At its dock a warehouse robot takes 30 A through two flat contacts in its tail. Please design the contact; 800 a year.

The dock presses a sprung shoe, 30 × 30 mm, squarely against it. The robot may stop 10 mm to either side and a few millimetres high or low, and the shoe must still bear fully. Measured from the contact's centre, two M6 screws come from behind at 14 mm above and below. They reach up to 9.4 mm past the plane on which the contact sits. The upper one also presses a 12 mm copper sleeve against its back, which brings the current. The opening in the robot's skin is 64 mm wide and 56 high, and the skin's inner side lies about 12 mm outside the seating plane. The contact must not reach it. Expect dust and thousands of dockings.

The shoe needs 30 + 2 × 10 = 50 mm of flat width. I make the plate 56 mm wide and 48 high; inside a 1 mm chamfer, 54 × 46 mm stays flat, but for the two screw holes. That also leaves 8 mm above and below for height error, and 4 mm of air to the skin's opening all round.

Copper carries 30 A with little heat, and nickel plating keeps the face from tarnishing. The blank is milled from bar on a carrier, which is then faced off, so no clamp marks the contact face.

The thickness is 10 mm. It gives the M6 threads good depth in soft copper, and the longest screw ends 0.6 mm short of the face, where the shoe can't touch it. The holes run through the face and take at most about 40 of the shoe's 900 mm², which leaves ample copper for 30 A. The face stays behind the skin. Corners are rounded to 5 mm, and the chamfer round the front takes off the sharp edge. A shoe 10 mm off centre still lands 2 mm inside it.

The model, in FreeCAD:

```python
"""Charge contact, lying on its back: x runs across the robot, y is up, and z points from the seating plane at z = 0 to the shoe."""

import FreeCAD as App
import Part
from FreeCAD import Vector

CONTACT_SIZE = (56, 48, 10)

CONTACT_SCREWS = [(0, 14), (0, -14)]


def holes(shape, points, d, depth, z):
    """Holes that go down from a plane."""
    return shape.cut([Part.makeCylinder(d / 2, depth, Vector(x, y, z - depth)) for x, y in points])


def make_charge_contact():
    w, h, t = CONTACT_SIZE
    contact = Part.makeBox(w, h, t, Vector(-w / 2, -h / 2, 0))
    corners = [e for e in contact.Edges if abs(e.CenterOfMass.z - t / 2) < 0.01]
    contact = contact.makeFillet(5, corners)
    rim = [e for e in contact.Edges if abs(e.CenterOfMass.z - t) < 0.01]
    contact = contact.makeChamfer(1, rim)
    return holes(contact, CONTACT_SCREWS, 6, t, t)


result = make_charge_contact()
Part.show(result)
```
